Inside a fibre enclosure, the central strength member of an incoming cable, a rod up to 2.5 mm thick or a bundle of yarn, has to be held against a 150 N pull towards the rear wall. The anchor stands on a 1.5 mm steel floor over an 8.4 mm hole, with 1.5 mm of room below the floor for a fastener's head and 38 mm above it under the lid. Two cable entries lie 101 mm behind its axis, one 19 mm to one side and one 21.5 mm to the other, both 19.3 mm above the floor, and a fitter with only a screwdriver must be able to clamp a cable from either; 8,000 are needed a year.

The rod is laid into a slot from above and pressed down by a screw, so its end needs no threading through a hole. The post is 12 mm free-cutting steel bar, 28 mm high, turned, slotted and zinc plated.

One M8 thread runs right through. An ultra-low-head M8 × 16 screw comes up through the floor, and its end stands 14.5 mm above it. The slot's floor is at 14, so the cable is clamped against the screw's hard end and not against a cut thread. A slotted M8 × 8 set screw comes down from the top. At 2 N m it presses with 2 / (0.2 × 0.008) = 1,250 N, and two faces at a friction of 0.2 hold 500 N.

The slot is 3.2 mm wide, which passes the rod and leaves most of the thread standing on both prongs. It is 14 mm deep. The round foot has no key, so the slot can be aimed between the two entries before the foot screw is tightened.

The part in OpenSCAD (millimetres):

```openscad
// Anchor post. The cable's strength member is laid in the slot and clamped between two screws.

$fn = 96;

POST_D = 12;
POST_H = 28;
POST_EDGE = 0.3;
POST_SLOT_W = 3.2;
POST_SLOT_L = 14;
POST_THREAD = 8;
POST_MOUTH = 0.8;
FOOT_MOUTH = 0.2;

eps = 0.01;

module post() {
    r = POST_D / 2;
    bore_r = POST_THREAD / 2;

    rotate_extrude()
        polygon([
            [r - POST_EDGE, 0],
            [r, POST_EDGE],
            [r, POST_H - POST_EDGE],
            [r - POST_EDGE, POST_H],
            // Bore mouths
            [bore_r + POST_MOUTH, POST_H],
            [bore_r, POST_H - POST_MOUTH],
            [bore_r, FOOT_MOUTH],
            [bore_r + FOOT_MOUTH, 0]
        ]);
}

// Cable slot, open at the top and on both sides
module slot() {
    translate([-POST_SLOT_W / 2, -POST_D, POST_H - POST_SLOT_L])
        cube([POST_SLOT_W, 2 * POST_D, POST_SLOT_L + eps]);
}

difference() {
    post();
    slot();
}
```
